- Four of these stand across a flat diesel tank, 580 mm apart. They slow the fuel's surging, keep the warm return away from the suction, and tie floor to lid.
- Datum: middle of the tank's floor, in the baffle's plane. The tank is 1,790 mm long inside along the baffle and 240 mm high; its floor is folded up at both ends with a 5 mm inside radius.
- The lid goes on last, and nobody can reach inside afterwards. It has nine slots of 60 × 10 mm over each baffle, 200 mm apart, on a line 14 mm beside the baffle's face.
- An 88.9 mm fill pipe crosses one of the four at 34° from square, 75 mm above the floor and 8 mm from the middle.
- Fuel must level out, and air must pass under the lid.
- Pressure: 20 kPa in the tank.
- Always in diesel or its vapour.
- 240 a year.

A baffle that also ties the lid needs a face the welder can reach from above. So it is 3 mm S235 sheet, laser-cut, with its top edge folded over into a 40 mm flange. The lid's slots lie 9 to 19 mm from the web's face, over the flange, and are welded shut onto it. It stays bare, as it stands in fuel.

- Pressure: 20 kPa on 580 × 1,800 mm is 20.9 kN a baffle, or 2.3 kN a slot. It acts 12.5 mm from the web's middle. Over that reach it spreads from the 60 mm weld to about 85 mm of the 3 mm sheet, and bends it to about 227 MPa. The web under the bend also carries the pull itself, another 9 MPa, which makes 236 MPa. S235 yields at 235 MPa, so the baffle as drawn misses this need. It must be of 4 mm sheet: the reach is then 12 mm and the width 84 mm, and the stress falls to about 124 + 7 = 131 MPa. A tank with 3 mm baffles mustn't be tested at 20 kPa or above.
- The baffle is 1,720 mm long. That leaves 35 mm open at each end over the full height, so fuel levels at the floor, air passes at the lid, and the tank's bends are cleared.
- Eight 50 mm holes let fuel through slowly.
- A 160 × 110 mm window clears the fill pipe by about 10 mm above and below. All four baffles have it, so they are one piece.

The part in FreeCAD (millimetres):

```python
"""Tank baffle. Welded to the floor and the lid, it ties the two against the pressure.

Heights count from the underside of the tank's floor, 5 mm below the floor's upper face.
"""

import FreeCAD as App
import Part
from FreeCAD import Vector

DECK_T = 5
DRAIN_AT = (1440, 90)
DRAIN_HOLE = 30
BASIN_Z = DRAIN_AT[1] - DRAIN_HOLE / 2 - DECK_T  # underside of the basin's floor, which the tank's feet stand on
TANK = (1800, 2880, 250)
TANK_T = 5
TANK_FOOT = (40, 20, 2)
TANK_Z = BASIN_Z + DECK_T + TANK_FOOT[1]
INLET_AT = (1290, 175)


def folded(path, t, start, end):
    """Angle of sheet thickness t along X, with a bend of inside radius t."""
    profile = Part.makePolygon([Vector(start, y, z) for y, z in path + path[:1]])
    sheet = Part.Face(profile).extrude(Vector(end - start, 0, 0))
    # path[1] is the outer corner of the bend, path[4] the inner one
    for (y, z), r in ((path[4], t), (path[1], 2 * t)):
        corner = Vector((start + end) / 2, y, z)
        sheet = sheet.makeFillet(r, [e for e in sheet.Edges if e.CenterOfMass.distanceToPoint(corner) < 1e-3])
    return sheet


half, rim, pipe = TANK[0] / 2 - 40, TANK[2] - TANK_T, INLET_AT[1] - TANK_Z
t = 3

baffle = folded([(40, rim), (0, rim), (0, TANK_T), (t, TANK_T), (t, rim - t), (40, rim - t)], t, -half, half)

holes = [
    Part.makeCylinder(50 / 2, t, Vector(x, 0, z), Vector(0, 1, 0))
    for x in range(-600, 601, 400)
    for z in (75, 175)
]

window = Part.makeBox(160, t, 110, Vector(-80, 0, pipe - 55))
window = window.makeFillet(20, [e for e in window.Edges if e.Length < t + 0.01])  # the fill pipe passes the first one

result = baffle.cut(holes + [window])
Part.show(result)
```
